Behind the stern bulkhead of an ROV there is a shallow space inside the shell. Use it for at least 4.5 N of lift in sea water, down to 300 m (3.0 MPa); 30 parts a year.

Heights z are from the ground, y from the centre line.
- The bulkhead is flat, with two M5 threads at y = ±20, z = 192 for holding this part.
- Two hull screw heads, 9.5 mm across, stand on it at y = ±48.8, z = 197.2. They must stay reachable.
- Two barrel nuts for the floor screws reach up to z = 40 in the bulkhead. Keep these two uncovered.
- A vent opening starts at z = 254 and must stay free for fingers.
- The shell's stern wall is 24 mm behind the bulkhead at z = 42, and 35 mm at z = 250. Its sides are at y = ±76 and ±87 at those heights, with rounded corners.
- The bulkhead is lowered into the shell from above with this part on it, and lifts out the same way for work on its screws.

The space is wide and thin, so the part is a plain slab of rigid closed-cell foam, 250 kg/m³ and of a grade rated for 300 m, routed to outline and 23 mm thick. That leaves 1 mm to the sloping stern wall at the bottom, where it comes closest.

The slab runs from z = 42, above the barrel nuts, to z = 250, which leaves the vent open. Its width grows from 126 to 166 mm. This follows the shell's spread, and keeps the lower edges 13 mm in from the sides, away from the rounded corners.

Two 14 mm holes go round the hull's screw heads, so once the bulkhead is out of the shell a key reaches them without taking the float off. Two 5.5 mm holes pass the M5 screws that hold it to the bulkhead. The volume of 0.69 litres lifts 0.69 x 0.775 x 9.81 = 5.2 N.

The model, in CadQuery:

```python
"""Transom float, drawn flat: x is the brief's y, y is its height z, and z runs aft from the bulkhead's face."""

from math import cos, radians, sin
import cadquery as cq

AXIS_Z = 246  # height of the hull's axis, about which its screws lie
SEAM_Z = 250
DIAGONALS = (45, 135, 225, 315)
POWER_CAP_SCREW_R = 69
TRANSOM_FLOAT_Z, TRANSOM_FLOAT_T, TRANSOM_SCREWS = (42, SEAM_Z), 23, [(-20, 192), (20, 192)]
THREADS = {5: (0.8, 4.2, 5.5)}


def polar(r, angle):
    return r * cos(radians(angle)), r * sin(radians(angle))


def about_axis(r, angles, y=0):
    return [(y + polar(r, a)[0], AXIS_Z + polar(r, a)[1]) for a in angles]


low, high = TRANSOM_FLOAT_Z

block = (
    cq.Workplane("XY")
    .polyline([(63, low), (83, high), (-83, high), (-63, low)])
    .close()
    .extrude(TRANSOM_FLOAT_T)
    .edges("|Z")
    .fillet(6)
    .faces(">Z")
    .workplane(origin=(0, 0, 0))
    .pushPoints(about_axis(POWER_CAP_SCREW_R, DIAGONALS[2:]))
    .hole(2 * 7)
    .faces(">Z")
    .workplane(origin=(0, 0, 0))
    .pushPoints(TRANSOM_SCREWS)
    .hole(THREADS[5][2])
)

result = block
```
